Inside a hitch head, a 10 mm thick channel wraps round a 50 mm square upright and tilts on it. A pin and a screw through the channel's web press on the upright, and the web needs backing there.

Datum: the tilt pivot, on the upright's axis; x forward, z up.

- The web's inner face is at x = −43 and runs from z = −33 to 120. It is flat over a width of 26.8 mm, between the bends.
- A 12.7 mm tilt pin passes through at z = 85 and pushes back on the web with up to 86 kN, through its head or washers.
- A 5/8-11 set bolt is threaded through at z = −15.
- The upright leans up to 15° inside the channel, its lower end toward the web, and must stay clear.
- The head is welded. 10,000 pieces a year.

The upright decides the thickness. At 15° its rear face comes to x = −33.9 at z = −30, which leaves 9.1 mm in front of the web. An 8 mm strip keeps 1.1 mm clear.

A width of 25 mm sits on the web's flat without riding up the bends. One length of 142 mm, from z = −30 to 112, covers both holes, so there is a single piece to place and weld.

It is sawn from S355 flat bar. The 13.5 mm hole for the tilt pin and the set bolt's thread are made through web and strip together after welding, so they line up. The set bolt then has 18 mm of thread instead of the web's 10 mm, and the tilt pin's push is spread over both thicknesses.

The model, in CadQuery:

```python
"""Web strip, from the middle of its foot, which lies at x = -39, z = -30 from the tilt pivot; x forward, z up."""

import cadquery as cq

IN = 25.4
SET_Z = -15
SET_D = 0.625 * IN
STRIP_T, STRIP_W, STRIP_FOOT, STRIP_LENGTH = 8, 25, -30, 142  # backs the web under the tilt pin and round the set bolt
TILT_Z = 85
TILT_HOLE = 13.5

bar = cq.Workplane("XY").box(STRIP_T, STRIP_W, STRIP_LENGTH, centered=(True, True, False))
for z, d in ((TILT_Z, TILT_HOLE), (SET_Z, SET_D)):
    bar = (
        bar.copyWorkplane(cq.Workplane("YZ", origin=(STRIP_T / 2, 0, 0)))
        .pushPoints([(0, z - STRIP_FOOT)])
        .hole(d)
    )

result = bar
```
